- Purpose: earth the end of a plug-in card's front to the router chassis, so that the seam between them does not leak radio noise.
- Seat: a flat metal wall on the card, 21 mm high and 11.3 mm deep. Depth is measured from the back of the faceplate, the datum.
- Opposite: the chassis side, parallel to the seat and 2 mm from it.
- Contacts at most 6 mm apart along the height.
- The card slides in with the deep end of the seat leading. It must go in and out many times without catching.
- Nothing may stand forward of the datum, even when pressed.
- 8,000 a year, indoors.

A row of separate sprung fingers follows an uneven wall better than one stiff blade. I use four, at a pitch of 4.75, which meets the 6 mm limit and makes the strip 19 long. Slits of 0.5 part them.

The material is spring stainless 301, only 0.05 thick, because the fingers are short and must bend without taking a set. Each arches 2.7 mm high, so the 2 mm gap squeezes it by about 0.7. I estimate 0.4% strain, to be confirmed on samples.

All fingers grow from a spine 2.3 wide at the leading end, which is taped to the seat. The chassis edge meets a rising slope and never a free tip. The other ends rest loose on the seat, 1 mm behind the datum, and can slide forward as the arch flattens.

The strip is stamped, with bends of 0.6 inner radius, twelve times its thickness.

CAD program (CadQuery, mm):

```python
"""Side strip. x runs along the seat's height, y toward its deep end, z out from the seat.

The datum, the back of the faceplate, lies at y = 1.2.
"""

import cadquery as cq

STRIP_T = 0.05
STRIP_R = 0.6
STRIP_PITCH = 4.75
STRIP_SLIT = 0.5
SIDE_FINGERS = 4
STRIP_ARCH = [(2.2, 0.02), (4.5, 2.2), (6, 2.68), (7.5, 2.2), (9.9, STRIP_T / 2)]
STRIP_SPINE, SIDE_SPINE = (10.2, 15), 12.5  # the slits end at y = 10.2, the rear edge is at y = 12.5; the 15 is not used here


def strip(path, t, r):
    """Section of a sheet t thick, bent along its middle line with the inner radius r."""
    points = [cq.Vector(*p) for p in path]
    normals = []
    for a, b in zip(points, points[1:]):
        d = (b - a).normalized()
        normals.append(cq.Vector(-d.y, d.x))

    # centre, signed radius and the normals at the start, middle and end of each bend
    bends = []
    for p, n1, n2 in zip(points[1:-1], normals, normals[1:]):
        radius = r + t / 2 if n1.cross(n2).z > 0 else -(r + t / 2)
        centre = p + (n1 + n2) * (radius / (1 + n1.dot(n2)))
        bends.append((centre, radius, (n1, (n1 + n2).normalized(), n2)))

    def side(offset):
        start = points[0] + normals[0] * offset
        end = points[-1] + normals[-1] * offset
        arcs = [[c + n * (offset - radius) for n in ns] for c, radius, ns in bends]
        return start, arcs, end

    start, arcs, end = side(t / 2)
    section = cq.Workplane("YZ").moveTo(start.x, start.y)
    for a, m, b in arcs:
        section = section.lineTo(a.x, a.y).threePointArc((m.x, m.y), (b.x, b.y))
    section = section.lineTo(end.x, end.y)

    start, arcs, end = side(-t / 2)
    section = section.lineTo(end.x, end.y)
    for a, m, b in reversed(arcs):
        section = section.lineTo(b.x, b.y).threePointArc((m.x, m.y), (a.x, a.y))
    return section.lineTo(start.x, start.y).close()


def bent(path, t, r, width):
    """A bent tongue along a path in y and z, centred on x = 0."""
    return strip(path, t, r).extrude(width / 2, both=True)


count = SIDE_FINGERS
rear = SIDE_SPINE

slits = (
    cq.Workplane("XY")
    .rarray(STRIP_PITCH, 1, count - 1, 1)
    .rect(STRIP_SLIT, 2 * STRIP_SPINE[0])
    .extrude(5, both=True)
)

fingers = bent(
    STRIP_ARCH + [(rear, STRIP_T / 2)], STRIP_T, STRIP_R, count * STRIP_PITCH
).cut(slits)

result = fingers
```
